First step of the gear train in a toy robot's servo: this gear sits on the motor and drives the first wheel. Datum: the motor's axis, z away from the motor.

- Motor shaft: 0.8 mm, with fine knurl ridges from z = 1.4, ending at z = 3.3. The motor's nose ends at z = 1.2.
- Driven wheel: nylon, 46 teeth of module 0.25 at 20 degrees, tips 11.7 mm across, between z = 1.9 and 3.0. Its axis is 6.875 mm away. It is shaped to mesh at 6.825 mm when dry, to allow for swelling in room air.
- The wheel should turn about five times slower than the motor.
- Another gear sweeps past from z = 5.1 up.
- Torque 1.3 mN m at stall; speed up to 16,000 rpm. It should run quietly.
- It must never slip on the shaft or work its way along it.
- Make 120,000 a year.

Nine teeth against 46 give 5.11 to 1. So few teeth would be badly undercut, so the profile is shifted outward by 0.4 module, which brings the tips to 2.9 mm across.

The load is small: 1.3 mN m at 1.12 mm radius is 1.2 N. On the wheel's 1.1 mm face that makes about 1.2 / (1.1 x 0.25 x 0.3) = 14.5 MPa. Nylon carries this easily and runs quieter than metal at 16,000 rpm. It is moulded in a plain two-plate mould.

The bore is 0.792 mm, 1% under the shaft, and the knurl bites into it. It is blind: the pinion is pushed on until the shaft meets the floor at z = 3.3, so the height needs no gauge. Below the tooth roots 0.5 mm of plastic is left around the shaft. The teeth run from z = 1.4 to 3.9, past the wheel on both sides, so small height errors don't shorten the contact.

CAD program (FreeCAD, mm):

```python
"""Servo pinion."""

import math
import FreeCAD as App
import Part
from FreeCAD import Vector

LEAD_IN = 0.3

PRESSURE_ANGLE = math.radians(20)
SHIFT = 0.4  # profile shift of every pinion; its wheel has the shift that their centres ask for
ADDENDUM, TIP_GAP = 0.9, 0.25  # in modules: of a pinion, and the round root under every tip
REACH = 1 / 15  # of a wheel's tips inside the pinion's pitch circle, as a share of its diameter
BACKLASH = 0.14  # in modules, for each mesh


def polar(radius, degrees):
    return Vector(radius * math.cos(math.radians(degrees)), radius * math.sin(math.radians(degrees)), 0)


def gear_outline(module, teeth):
    """The involute pinion of a mesh, with a tooth on +x."""
    base = module * teeth / 2 * math.cos(PRESSURE_ANGLE)
    tip = module * (teeth / 2 + SHIFT + ADDENDUM)
    depth = module * teeth * (1 / 2 - REACH)
    involute = lambda angle: math.tan(angle) - angle
    thick = (math.pi / 2 + 2 * SHIFT * math.tan(PRESSURE_ANGLE) - BACKLASH / 2) / teeth + involute(PRESSURE_ANGLE)
    half = lambda r: math.degrees(thick - involute(math.acos(min(base / r, 1))))
    foot = max(base, depth)
    radii = (foot, (foot + tip) / 2, tip)
    edges = []
    for k in range(teeth):
        middle = k * 360 / teeth
        rise, fall = ([polar(r, middle + side * half(r)) for r in radii] for side in (-1, 1))
        root = polar(depth - module * TIP_GAP, middle + 180 / teeth)
        following = polar(foot, middle + 360 / teeth - half(foot))
        edges += [
            Part.Arc(*rise).toShape(),
            Part.LineSegment(rise[2], fall[2]).toShape(),
            Part.Arc(*fall[::-1]).toShape(),
            Part.Arc(fall[0], root, following).toShape(),
        ]
    return Part.Face(Part.Wire(edges))


def bore(d, z0, z1, lead=LEAD_IN):
    """A round hole with a lead-in at its mouth z0."""
    hole = Part.makeCylinder(d / 2, z1 - z0, Vector(0, 0, z0))
    mouth = Part.makeCone(d / 2 + lead, d / 2 - 0.02, lead + 0.02, Vector(0, 0, z0))
    return hole.fuse(mouth).removeSplitter()


def toothed(module, teeth, z0, z1):
    rim = gear_outline(module, teeth).extrude(Vector(0, 0, z1 - z0))
    return rim.translated(Vector(0, 0, z0))


SNUG = 0.01  # interference of the bore on the motor shaft, as a share of the diameter
PINION_Z = (1.4, 3.3, 3.9)
SERVO_MOTOR_SHAFT = 0.8
module, teeth = 0.25, 9

low, floor, top = PINION_Z
pinion = toothed(module, teeth, low, top)
pinion = pinion.cut(bore(SERVO_MOTOR_SHAFT * (1 - SNUG), low, floor))

result = pinion
Part.show(result)
```
